A servo works both jaws of a gripper through two links, and your part connects them: one per gripper, 3,000 a year.

Measure from the end of the servo's spline, on its axis. The spline has 25 teeth, 5.9 mm over the tips, and an M3 thread in its end; the servo's case begins 4 mm below. The links' pivots are 16.5 mm from the axis, on opposite sides. Each pivot is a brass bush whose shoulder rests on your top face. Its spigot, 3.55 mm in diameter and 3.95 mm long, passes through to an M2 nut.

The links swing just above your top face, right across the middle, so nothing may stand up there. An M3 screw with a 6 x 0.8 mm head is available.

Torque is 1.35 N m. With the jaws blocked wide open, each link pulls with 136 N, of which 41 N acts across the arm, 1.6 mm above your top face.

The links pull above the arm, so they bend it up or down as well as sideways. With an arm 7 mm wide and 2.4 mm thick, the blocked case gives about 54 MPa from the offset pull, 22 MPa sideways and 8 MPa in tension: some 85 MPa at the hub. That is too much for acetal, so I take nylon with 30% glass, injection moulded with the spline formed in the tool.

The socket grips 3.5 mm of spline, which leaves 0.5 mm to the servo's case. Above it a 1.2 mm web rests on the spline's end. The screw's head lies in a recess 0.9 mm deep, 0.1 mm below the top face, so the links pass over it.

The eyes are thickened downwards to 4 mm to suit the spigots, with 3.6 mm holes. The top stays flat. Hub and eyes have 1.2° of draft, and the hub's root is rounded to 0.7 mm.

Seen from above, the arms meet the hub's disc in four corners, just where the 85 MPa stands. A sharp corner can raise it by half, to some 130 MPa, and this nylon breaks at about 110 MPa once it has taken up moisture. So I round these four corners to 3 mm. The rise is then about a fifth, to some 100 MPa: under the limit, though not by much.

CAD program (OpenSCAD, mm):

```openscad
// Crank. Its top is z = 0; the centre screw lies sunk, for the links pass over it.

$fn = 96;
eps = 0.01;

LOW_HEAD = [6, 0.8];  // M3: sunk in the crank, under the links
M3_HOLE = 3.2;
SPLINE_D = 5.9;
SPLINE_ROOT = 5.3;
SPLINE_TEETH = 25;
SPLINE_GRIP = 3.5;
SPLINE_PLAY = 0.04;
SPLINE_MOUTH = 6.3;
DRAFT = 0.6;
MOULD_R = 0.7;
CRANK_R = 16.5;
CRANK_T = 2.4;
CRANK_EYE = 7;
CRANK_HUB = 10;
CRANK_WEB = 1.2;
CRANK_FILLET = 3;  // where the arms meet the hub's disc: a sharp corner there would break
CRANK_SINK_D = LOW_HEAD[0] + 0.4;
CRANK_SINK = LOW_HEAD[1] + 0.1;
CRANK_H = SPLINE_GRIP + CRANK_WEB + CRANK_SINK;
PIVOT_T = 4;  // the eyes: thickness and hole
PIVOT_HOLE = 3.6;

// The outline of the 25-tooth servo spline.
function spline_points(play = 0) = [
    for (k = [0 : 2 * SPLINE_TEETH - 1])
        let (r = ((k % 2 == 0 ? SPLINE_D : SPLINE_ROOT) + play) / 2, a = k * 180 / SPLINE_TEETH)
            [r * cos(a), r * sin(a)]
];

// The room for the standard 25-tooth, 5.9 mm servo spline, with its lead-in; it opens downward at that height.
module spline_socket(mouth) {
    translate([0, 0, mouth - eps]) {
        linear_extrude(SPLINE_GRIP + eps)
            polygon(spline_points(SPLINE_PLAY));
        cylinder(h = 1 + eps, r1 = SPLINE_MOUTH / 2 + eps, r2 = SPLINE_MOUTH / 2 - 1);
    }
}

module outline() {
    offset(r = -CRANK_FILLET) offset(delta = CRANK_FILLET) {
        circle(CRANK_HUB / 2 + 1);
        hull()
            for (x = [-CRANK_R, CRANK_R])
                translate([x, 0]) circle(d = CRANK_EYE);
    }
}

// The drafted hub, with a fillet where it meets the arms.
module hub() {
    taper = 2 * DRAFT;
    fillet_x = CRANK_HUB / 2 - MOULD_R * tan(taper) + MOULD_R / cos(taper);
    steps = 24;
    rotate_extrude()
        polygon(concat(
            [[0, -CRANK_H], [0, -CRANK_T + eps], [fillet_x, -CRANK_T + eps]],
            [for (k = [0 : steps])
                let (a = 90 + k * (90 - taper) / steps)
                    [fillet_x + MOULD_R * cos(a), -CRANK_T - MOULD_R + MOULD_R * sin(a)]],
            [[CRANK_HUB / 2 - (CRANK_H - CRANK_T) * tan(taper), -CRANK_H]]
        ));
}

module eye() {
    r = CRANK_EYE / 2 - 0.1;
    translate([0, 0, -PIVOT_T])
        cylinder(h = PIVOT_T - CRANK_T + eps, r1 = r - (PIVOT_T - CRANK_T) * tan(2 * DRAFT), r2 = r);
}

module crank() {
    difference() {
        union() {
            translate([0, 0, -CRANK_T])
                linear_extrude(CRANK_T) outline();
            hub();
            for (x = [-CRANK_R, CRANK_R])
                translate([x, 0, 0]) eye();
        }
        spline_socket(-CRANK_H);
        translate([0, 0, -CRANK_SINK])
            cylinder(h = CRANK_SINK + eps, d = CRANK_SINK_D);
        translate([0, 0, -CRANK_H - eps])
            cylinder(h = CRANK_H + 2 * eps, d = M3_HOLE);
        for (x = [-CRANK_R, CRANK_R])
            translate([x, 0, -PIVOT_T - eps])
                cylinder(h = PIVOT_T + 2 * eps, d = PIVOT_HOLE);
    }
}

crank();
```
